In a spring-applied, air-released caliper this part carries the moving brake pad. Heights are from the brake disc's middle, brake off.
- The pad's back is at 11 mm, with an M10 stud 25 mm long. The pad moves 0.8 mm down to the disc, more as it wears.
- A 20 mm guide hole runs from 30 to 45.9 mm and must be sealed on the part.
- The cylinder above has a 79.38 mm bore. Its cap's inner face is at 85.9 mm and serves as the stop.
- A stack of disc springs, 31 mm bore, 63 mm outside, 16.6 mm high when free and 12.2 mm when compressed, pushes with 3.5 kN from the cap.
- Air up to 1 MPa acts on either side.
- The pad drags sideways with up to 2.8 kN, 27 mm below the guide.
- 160 a year.

Piston, stem and spring guide are one turned piece of 6061, so nothing can work loose between spring and pad.

The 19.92 mm stem runs in the guide hole. The head is 79.18 mm across and has an O-ring groove, as has the stem. Air under the head gives 4.6 kN at 1 MPa, enough to lift 3.5 kN of spring. Below the head, 14 mm stay free, but pad wear can't use them all. The springs are slack after 16.6 - 12.2 = 4.4 mm of travel, so beyond the 0.8 mm gap, 3.6 mm of wear leaves no spring force, and without air the brake no longer holds. The stem's groove would leave the guide hole after 36.5 - 30 = 6.5 mm. So at 1 mm of wear a 1 mm shim ring must go between pad and stem, to restore the 0.8 mm gap.

A 30.6 mm boss on top centres the springs. It is 12.2 mm high, so it meets the cap exactly when the stack is at its working height, and the springs are never squeezed further.

The stem is threaded M10, 28 mm deep. The pad's drag bends it with 2.8 kN x 27 mm = 76 N m. Even if all of that reached the 17 mm seal groove, the stress would be 76 N m / 424 mm³ = 179 MPa, below 6061-T6's yield of about 275.

The part in OpenSCAD (millimetres):

```openscad
// Brake piston. Released, its boss, which guides the springs, rests on the cap.

$fn = 180;
eps = 0.01;

PITCH = 1.5;  // M10

T5 = 4.76;
T16 = 15.88;
GASKET_GAP = 1.25;
DISC_T = 6;
PAD_T = 7.2;
PAD_STUD = 25;
PAD_GAP = 0.8;
PAD_SEAT = DISC_T / 2 + PAD_GAP + PAD_T;
YOKE_Z = 30;
BRAKE_D = 88.9;
BRAKE_L = 41.5;
BRAKE_SPIGOT = 4;
BRAKE_BORE = BRAKE_D - 2 * T5;
BRAKE_TOP = YOKE_Z + T16 + BRAKE_L + 2 * GASKET_GAP;
BRAKE_SEALS_Z = [38, 68];  // on the rod and on the piston
SPRING_STACK = 12.2;
SPRING_SEAT = BRAKE_TOP - BRAKE_SPIGOT - SPRING_STACK;

d = BRAKE_BORE - 0.2;
stem = 19.92;
boss = 30.6;
top = BRAKE_TOP - BRAKE_SPIGOT;

// Revolves corners (diameter, z) about the z axis.
module turn(profile)
    rotate_extrude()
        polygon([for (p = profile) [p[0] / 2, p[1]]]);

// The corners of a groove in a turned profile that rises along z.
function groove(d, root, z, width) = [
    [d, z - width / 2], [root, z - width / 2],
    [root, z + width / 2], [d, z + width / 2]
];

// Blind thread, upwards from the origin; the tap drill goes three pitches further.
module tapped(d, depth, pitch) {
    core = d - pitch;
    drilled = depth + 3 * pitch;
    turn([
        [0, -eps], [d, -eps], [d, depth], [core, depth],
        [core, drilled], [0, drilled + 0.3 * core]
    ]);
}

difference() {
    turn(concat(
        [[0, PAD_SEAT], [stem - 2, PAD_SEAT], [stem, PAD_SEAT + 1]],
        groove(stem, 17, BRAKE_SEALS_Z[0], 3),
        [[stem, 60], [d - 1, 60], [d, 60.5]],
        groove(d, 74.4, BRAKE_SEALS_Z[1], 4),
        [[d, SPRING_SEAT - 0.5], [d - 1, SPRING_SEAT], [boss, SPRING_SEAT]],
        [[boss, top - 0.5], [boss - 1, top], [0, top]]
    ));
    translate([0, 0, PAD_SEAT])
        tapped(10, PAD_STUD + 3, PITCH);
}
```
